- Turns a scrubbing roller from a toothed rubber-like track, and is the roller's outer bearing.
- Datum: outer face of the roller's end hub, on the axis; outward is positive.
- Hub: 68 mm flange and an 18 mm deep socket, 15.5 mm across with four slots 3.3 mm wide out to 22.3 mm, its mouth chamfered 0.7 mm. Eight 6 mm drain holes lie at 21 mm radius, 22.5° to either side of each slot.
- Axle: fixed, stainless, 10 mm.
- Track: from 0.5 to 30 mm, 3 mm thick, its middle at 32 mm radius. Teeth are 4 mm high, 6.4 mm wide at the root and 3.6 at the tip, sixteen to a turn.
- Side cover: a 17 mm boss round the axle ends at 22.5 mm; the wall is at 39.5 mm, but its rim crosses the wheel's face at 33.5 mm.
- Torque up to 8 N m, 37 rpm, both ways.
- Runs in pool water and grit without grease. Yearly need: 80,000.

With no grease allowed, the wheel itself should be the bearing material. Acetal runs on stainless steel in water and moulds accurately enough for teeth.

A splined spigot fills the hub's socket, and the bore continues through it to 22 mm, giving it 40 mm of length. The bore is 10.3 mm at its waist and opens slightly both ways, where two mould pins meet. The central hub stops 0.5 mm short of the cover's boss.

Sixteen grooves, wider than the teeth, take 8 / 0.032 = 250 N of track pull. The rim stands 0.7 mm into the free track, so the track is stretched on. A 68 mm flange at the outer end guides it, while the roller's own flange guides the inner edge. A 3 mm web and four ribs join rim and hub, with a flute behind each of the wheel's own teeth to thin it. These teeth are still about 5.5 mm thick, against 2 mm of rim under the grooves; where they sink, the grooves widen and the crests under the track drop. At 2% shrinkage that is about 5.5 × 0.02 = 0.1 mm, which leaves 0.6 of the 0.7 mm. Eight holes match the roller's drains.

The part in build123d (millimetres):

```python
"""Track wheel. z = 0 is the face that lies on the roller hub."""

import math
from build123d import *

WALL = 3
DRAFT = 0.6
PLAY = 0.15
COVE, SMALL_COVE, ROOT_COVE, GROOVE_COVE = 1.5, 1, 0.8, 0.6  # inside corners of walls, of thin walls, at the roots of ribs and bosses, and of tooth grooves
FLANGE_R = 34
WHEEL_FLANGE = 2
SPLINES, SPLINE_R, SPLINE_WIDTH, HUB_DEPTH = 4, (7.6, 11), 3, 18
AXLE_D = 10
FLOOD_HOLES, FLOOD_D, FLOOD_R = 8, 6, 21
TRACK_Y, TRACK_THICK = (184, 213.5), 3
TOOTH_HIGH, TOOTH_ROOT, TOOTH_TIP, TIP_ROOM, RIM_WALL = 4, 6.4, 3.6, 0.6, 2
TRACK_GRIP = 0.7  # the rim stands so far into the free track, which is stretched by 8 mm over all its wheels
MODULE = 4
WHEEL_TEETH = 16
WHEEL_R = MODULE * WHEEL_TEETH / 2
Z = Vector(0, 0, 1)


def tan(degrees):
    return math.tan(math.radians(degrees))


def spot(axis, level, u, v):
    """A point of a sketch that lies square to an axis: (y, z) for "x", (x, z) for "y", (x, y) for "z"."""
    return Vector({"x": (level, u, v), "y": (u, level, v), "z": (u, v, level)}[axis])


def outline(axis, level, corners, inset=0.0):
    """A closed wire through corners (u, v) or (u, v, radius), drawn in by inset."""
    flat = [Vector(c[0], c[1]) for c in corners]
    hand = math.copysign(1, sum(a.cross(b).Z for a, b in zip(flat, flat[1:] + flat[:1])))
    runs = []
    for k, here in enumerate(flat):
        come, go = (here - flat[k - 1]).normalized(), (flat[(k + 1) % len(flat)] - here).normalized()
        here = here + Z.cross(come + go) * (hand * inset / (1 + come.dot(go)))
        if len(corners[k]) == 2:
            runs.append([here])
            continue
        radius = max(corners[k][2] - inset * math.copysign(1, hand * come.cross(go).Z), 0.2)
        half = math.acos(come.dot(go)) / 2
        runs.append([here - come * radius * math.tan(half), here + (go - come).normalized() * radius * (1 / math.cos(half) - 1), here + go * radius * math.tan(half)])
    runs = [[spot(axis, level, p.X, p.Y) for p in run] for run in runs]
    edges = []
    for run, after in zip(runs, runs[1:] + runs[:1]):
        edges += [Edge.make_three_point_arc(*run)] if len(run) == 3 else []
        edges.append(Edge.make_line(run[-1], after[0]))
    return Wire(edges)


def box(u0, u1, v0, v1, *radius):
    return [(u0, v0, *radius), (u1, v0, *radius), (u1, v1, *radius), (u0, v1, *radius)]


def slab(axis, start, end, corners, draft=0.0, inset=0.0):
    """An outline extruded along an axis; with draft it narrows toward the end."""
    first = outline(axis, start, corners, inset)
    if not draft:
        return Solid.extrude(Face(first), spot(axis, end - start, 0, 0))
    return Solid.make_loft([first, outline(axis, end, corners, inset + abs(end - start) * tan(draft))], ruled=True)


def turned(profile, at=(0, 0, 0), way=Z):
    """A profile of (radius, height) corners, revolved about the axis through at."""
    return Plane(at, z_dir=way).location * Solid.revolve(Face(outline("y", 0, profile)), 360, Axis.Z)


def peg(at, way, diameter, length, draft=DRAFT):
    """A boss, pin or cored hole that narrows from its root."""
    return turned([(0, 0), (diameter / 2, 0), (diameter / 2 - length * tan(draft), length), (0, length)], at, way)


def creases(shape, where):
    """The edges at which two faces meet at an angle, and whose middles lie where the test holds."""
    meeting = {}
    for face in shape.faces():
        for edge in face.edges():
            meeting.setdefault(edge, []).append(face)
    return [edge for edge, faces in meeting.items() if len(faces) == 2 and where(edge @ 0.5) and faces[0].normal_at(edge @ 0.5).get_angle(faces[1].normal_at(edge @ 0.5)) > 20]


def spun(shape, count, axis=Axis.Z, first=0):
    return [shape.rotate(axis, first + 360 * k / count) for k in range(count)]


def splined(start, end, grow=0.0, draft=DRAFT):
    """A shaft with four splines, which narrows toward its end; grow widens it all round, or thins it if negative."""
    (root, tip), half = SPLINE_R, SPLINE_WIDTH / 2 + grow
    shaft = peg((0, 0, start), Z * (end - start), 2 * (root + grow), abs(end - start), draft)
    return shaft + spun(slab("z", start, end, box(1, tip + grow, -half, half), draft), SPLINES, first=45)


def flood_holes(start, end):
    """They let the air out of the roller as it sinks, and the water when it is lifted."""
    return spun(peg((FLOOD_R, 0, start), Z * (end - start), FLOOD_D, abs(end - start), 0), FLOOD_HOLES, first=180 / FLOOD_HOLES)


def spigot(start, way):
    """Enters a roller hub."""
    end = start + way * HUB_DEPTH
    return [splined(start, end - way), splined(end - way, end, -(HUB_DEPTH - 1) * tan(DRAFT), 30)]


def axle_bore(waist, *ends):
    r = AXLE_D / 2 + PLAY
    flank = [[(r + abs(z - waist) * tan(0.53), z - math.copysign(0.6, z - waist)), (r + 0.9, z), (0, z)] for z in ends]
    return turned([*flank[0][::-1], (r, waist), *flank[1]])


def rim_radius(radius):
    """Of a wheel, from the radius of the track's middle on it."""
    return radius - TRACK_THICK / 2 + TRACK_GRIP


def tooth_gaps(radius, teeth, z0, z1):
    """The grooves for the track's teeth; they widen toward the free end."""
    floor, tip, root = radius - TRACK_GRIP - TOOTH_HIGH - TIP_ROOM, TOOTH_TIP / 2, TOOTH_ROOT / 2 + 0.8
    return spun(slab("z", z0, z1, [(floor, -tip, GROOVE_COVE), (radius + 0.5, -root), (radius + 0.5, root), (floor, tip, GROOVE_COVE)], -0.53), teeth)


def inside_rim(radius, teeth, hub, top):
    """The room between a toothed wheel's hub and its rim, with a flute behind each tooth; hub is the radius at the top."""
    r, lean = radius - TRACK_GRIP - TOOTH_HIGH - TIP_ROOM - RIM_WALL, (top - WALL) * tan(0.65)
    flute = turned([(0, WALL), (2.3 - (top - WALL) * tan(DRAFT), WALL, SMALL_COVE), (2.3, top), (0, top)], (r - 0.6, 0, 0))
    return turned([(hub + lean, WALL, COVE), (r - lean, WALL, COVE), (r, top), (hub, top)]) + spun(flute, teeth, first=180 / teeth)


r, wide = rim_radius(WHEEL_R), TRACK_Y[1] - TRACK_Y[0] + 1
lean, top = wide * tan(0.53), wide + WHEEL_FLANGE
with BuildPart() as wheel:
    add(turned([(0, 0), (r - lean - 1, 0), (r - lean, 2), (r, wide), (FLANGE_R, wide), (FLANGE_R, top), (8, top), (8, 22), (0, 22)]))
    add([*tooth_gaps(r, WHEEL_TEETH, wide, -1), inside_rim(r, WHEEL_TEETH, 8, top + 1), peg((0, 0, 22), Z, 20, 12, 0)], mode=Mode.SUBTRACT)
    add(spun(slab("z", WALL - 1, 16, box(7.5, r - TOOTH_HIGH - RIM_WALL, -1, 1), DRAFT), SPLINES, first=45) + spigot(0, -1))
    add([axle_bore(2, -HUB_DEPTH, 22), *flood_holes(0, WALL + 1)], mode=Mode.SUBTRACT)
    fillet(creases(wheel.part, lambda p: 8 < math.hypot(p.X, p.Y) < r - TOOTH_HIGH - TIP_ROOM - RIM_WALL and WALL - 0.1 < p.Z < 15 and abs(abs(p.X) - abs(p.Y)) < 1.6), ROOT_COVE)  # round the ribs
    fillet(creases(wheel.part, lambda p: abs(p.Z) < 0.01 and math.hypot(p.X, p.Y) < SPLINE_R[1] + 1), GROOVE_COVE)  # the hub's mouth is chamfered for it

result = wheel.part
```
